Two of these, left and right, hang a 3.8 kg case from the rear posts of a 19 inch rack, so 8,000 are needed a year. The case is 432 mm wide and 43.7 high. Each side has M4 threads 15 and 35 mm ahead of its rear face, 10 above and below mid height. The post's face lies 64.5 mm behind the case's rear face; its M6 holes are 465.1 apart across the rack and 31.75 apart in height, the opening between posts is 450, and the flanges must span 482.6. A cord shelf 431 wide fills the space between the two pieces. The weight acts 182.5 mm ahead of the post face, and the case's front end, 302 mm ahead, may sag 0.5 mm at most. Units above and below sit at 44.45 mm pitch.

Stiffness sets the thickness. The case puts 37 N × 182.5 mm = 6.8 N·m on two ears, so each rack screw takes 107 N. In 2.5 mm S235 the flange sees about 72 MPa, and its bending lowers the front end about 0.4 mm; leg twist adds to this, to be tested. At 2 mm, bending alone gives 0.8.

The ear is an angle, bent at 2.5 mm inside radius. Its leg lies along the last 75 mm of the case and runs on to the post; the flange reaches 25.3 mm outwards. Two 10 × 6.6 mm slots take the M6 screws and allow for spread in the rack's width.

Four countersinks hold the M4 heads within the 2.5 mm sheet, so nothing catches in the opening. The leg also has a plain 5.3 mm hole.

The shape is symmetrical about mid height, so turned over it fits the other side. One progressive die and one bend then make all 8,000, followed by tumbling and powder coating.

CAD program (CadQuery, mm):

```python
"""Ear. The right ear, seen from the front, about its middle height; turned over, it is the left one.

x runs outwards from the case's side, y backwards from the case's front face, which is 236 mm ahead of its rear face.
"""

import cadquery as cq

W, D, H = 432, 236, 43.7
MID = H / 2
SINK = {3: (5.5, 3.7), 4: (9, 5.3)}  # countersink and hole: M3 undercut head, M4 ISO 10642
EAR_ROWS = (MID - 10, MID + 10)
FRONT_EAR_HOLES = [(y, z) for y in (15, 35) for z in EAR_ROWS]
REAR_EAR_HOLES = [(D - y, z) for y, z in FRONT_EAR_HOLES]
EAR_T, EAR_R, EAR_CORNER = 2.5, 2.5, 2  # the long ears carry the unit alone
EAR_FROM, EAR_TO = 161, 303
RACK_W, RACK_HOLES, RACK_ROWS, RACK_SLOT = 482.6, 465.1, 31.75, (10, 6.6)
EAR_SPARE = 276  # a plain hole in the free leg

ear = (
    cq.Workplane("XY")
    .moveTo(0, EAR_FROM)
    .lineTo(0, EAR_TO - EAR_R - EAR_T)
    .tangentArcPoint((EAR_R + EAR_T, EAR_R + EAR_T))
    .lineTo((RACK_W - W) / 2, EAR_TO)
    .lineTo((RACK_W - W) / 2, EAR_TO - EAR_T)
    .lineTo(EAR_T + EAR_R, EAR_TO - EAR_T)
    .tangentArcPoint((-EAR_R, -EAR_R))
    .lineTo(EAR_T, EAR_FROM)
    .close()
    .extrude(H / 2, both=True)
    .edges("(|X and <Y) or (|Y and >X)")
    .fillet(EAR_CORNER)
)

ear = (
    ear.copyWorkplane(cq.Workplane("XZ", origin=(0, EAR_TO, 0)))
    .pushPoints([((RACK_HOLES - W) / 2, s * RACK_ROWS / 2) for s in (-1, 1)])
    .slot2D(*RACK_SLOT)
    .cutBlind(EAR_T)
)

leg = cq.Workplane("YZ", origin=(EAR_T, 0, 0))
ear = (
    ear.copyWorkplane(leg)
    .pushPoints([(y, z - MID) for y, z in REAR_EAR_HOLES])
    .cskHole(SINK[4][1], SINK[4][0], 90)
)
ear = ear.copyWorkplane(leg).pushPoints([(EAR_SPARE, 0)]).hole(SINK[4][1])

result = ear
```
